We need the rotating body of a street robot's driven wheel, 120 a year. Measure along the axis from the tyre's middle, outward positive.

It carries a solid 170 x 45 tyre made for a 130 mm rim, with a recess of 138 in its outer side from +14. Inside goes a magnet ring, 114 outside and 20 long, ending at +7; it runs 0.6 mm clear of a fixed stator. A 6003 bearing (17 x 35 x 10) sits from +10.5 to +20.5, and an encoder ring 54 x 40 x 3 lies against the plane +10.5. The fixed axle ends at +31. A lid closes the inner end at -22.5, with a 114 spigot and six M4 screws on a 61 mm radius.

Loads are 220 N on the tyre and 12 N m from the motor, at up to 135 rpm, in rain and grit. A body cover stands 37 mm out.

The 0.6 mm air gap decides how this is made. Rotor bore and bearing seat must share one axis, so I turn it from 6061-T6 bar and cut both, with the tyre seat, in one chucking. A casting would need the same cuts and a tool as well.

The rim is 8 mm thick between the 130 seat and the 114 bore, which puts the six M4 threads in the middle of the wall. A 136 mm lip from 14 to 17 stops the tyre outward. The motor's 12 N m is only 210 N at the magnet ring, so bonding it into a plain bore is ample.

The bearing seat is 34.98, a press fit, because the outer ring turns under the load. A 28 mm relief, 0.5 deep, keeps the inner ring off the hub. The outer end is closed, so no water gets in there and no second seal is needed. A 19 mm bore clears the axle's tip and leaves a 2 mm end wall; the crown ends at 34, which is 3 mm short of the cover.

CAD program (FreeCAD, mm):

```python
"""Wheel hub."""

import math
import FreeCAD as App
import Part
from FreeCAD import Vector

PITCH = {3: 0.5, 4: 0.7, 5: 0.8, 6: 1, 10: 1.5}
HUB_D = 130
HUB_LIP, HUB_LIP_D, HUB_CROWN = (14, 17), 136, ((26, 23.5), (18, 34))
HUB_IN, HUB_OUT, HUB_FLOOR, HUB_BORE, HUB_STEP = -22.5, HUB_CROWN[-1][1], 10.5, 114, 7
LID_BOLTS = 61
BEARING_D = 35
BEARING_W = 10
HOUSING_D = BEARING_D - 0.02
AXLE_TIP = 31
HUB_RELIEF, TIP_BORE = (28, 0.5), 19  # room over the inner ring, and over the tip of the axle


def polar(r, count, first=0):
    return [(r * math.cos(a := math.radians(first + 360 * k / count)), r * math.sin(a)) for k in range(count)]


def holes(shape, z, points, d, depth):
    """Round holes at points of the level plane at z, up into the piece."""
    return shape.cut([Part.makeCylinder(d / 2, depth, Vector(x, y, z)) for x, y in points])


def tapped(shape, z, points, d, thread):
    """Blind threads, drilled three pitches deeper."""
    shape = holes(shape, z, points, d, thread)
    return holes(shape, z, points, d - PITCH[d], thread + 3 * PITCH[d])


def turned(profile):
    """A half section (radius, height), revolved about z."""
    points = [Vector(r, 0, z) for r, z in profile]
    section = Part.Face(Part.makePolygon(points + points[:1]))
    return section.revolve(Vector(0, 0, 0), Vector(0, 0, 1), 360)


LID_SCREWS = polar(LID_BOLTS, 6, 30)
LID_THREAD = 11
HUB_SEAT = HUB_FLOOR + BEARING_W
HUB_OUTSIDE = ((HUB_D / 2 - 0.5, HUB_IN), (HUB_D / 2, HUB_IN + 0.5), (HUB_D / 2, HUB_LIP[0]), (HUB_LIP_D / 2, HUB_LIP[0]), (HUB_LIP_D / 2, HUB_LIP[1] - 0.5), (HUB_LIP_D / 2 - 0.5, HUB_LIP[1]),
               (HUB_D / 2 - 5, HUB_LIP[1]), *HUB_CROWN)
HUB_INSIDE = ((HUB_BORE / 2 + 0.5, HUB_IN), (HUB_BORE / 2, HUB_IN + 1), (HUB_BORE / 2, HUB_STEP), (HUB_BORE / 2 - 4, HUB_STEP), (HUB_BORE / 2 - 4, HUB_FLOOR), (HOUSING_D / 2 + 0.5, HUB_FLOOR),
              (HOUSING_D / 2, HUB_FLOOR + 0.5), (HOUSING_D / 2, HUB_SEAT), (HUB_RELIEF[0] / 2, HUB_SEAT), (HUB_RELIEF[0] / 2, HUB_SEAT + HUB_RELIEF[1]),
              (TIP_BORE / 2, HUB_SEAT + HUB_RELIEF[1]), (TIP_BORE / 2, AXLE_TIP + 1))

hub = turned([*HUB_OUTSIDE, (0, HUB_OUT), (0, AXLE_TIP + 1), *HUB_INSIDE[::-1]])
hub = tapped(hub, HUB_IN, LID_SCREWS, 4, LID_THREAD)

result = hub
Part.show(result)
```
